Keep a 49 mm aluminium piston from touching its 50 mm hard anodised bore. That is this ring's whole task, over 5 million double strokes on dry air.

It sits round the piston's middle in a seat 46.9 mm in diameter and 8.2 mm wide, and has to get there over the 49 mm body. In the floor of the seat is a 3 mm wide groove filled with grease, which must be able to reach the bore. Lip seals on both sides hold the pressure, so the ring needn't seal. Outside guides take the machine's side loads, which leaves only the weight of piston and rod. Temperature runs from -29 to +82 °C. We build 1,200 cylinders a year, with one ring in each.

Acetal slides well on the anodised bore with a little grease. At 1,200 a year a mould doesn't pay, so the ring is turned from tube, parted off and slit.

It is 49.9 mm outside with a 1.5 mm wall, which fits the 46.9 mm seat. That leaves 0.05 mm a side in the bore and stands 0.45 mm proud of the piston, so the ring touches first. The thin, even wall lets it spring open over the 49 mm body. A width of 8 mm leaves 0.2 mm of play in the seat.

The slit is 2.5 mm wide and does three things. It lets the ring open for fitting, and it passes grease from the groove to the bore. It also takes up the growth in heat: about 1 mm round the ring for a rise of 60 °C, so the ends don't meet and jam it in the bore.

The model, in CadQuery:

```python
"""Wear ring."""

import cadquery as cq

WEAR_D = 49.9
WEAR_T = 1.5
WEAR_W = 8
WEAR_GAP = 2.5

ring = (
    cq.Workplane("XY")
    .circle(WEAR_D / 2)
    .circle(WEAR_D / 2 - WEAR_T)
    .extrude(WEAR_W / 2, both=True)
)
gap = cq.Workplane("XY", origin=(WEAR_D / 2, 0, 0)).box(WEAR_D / 2, WEAR_GAP, WEAR_W)

result = ring.cut(gap)
```
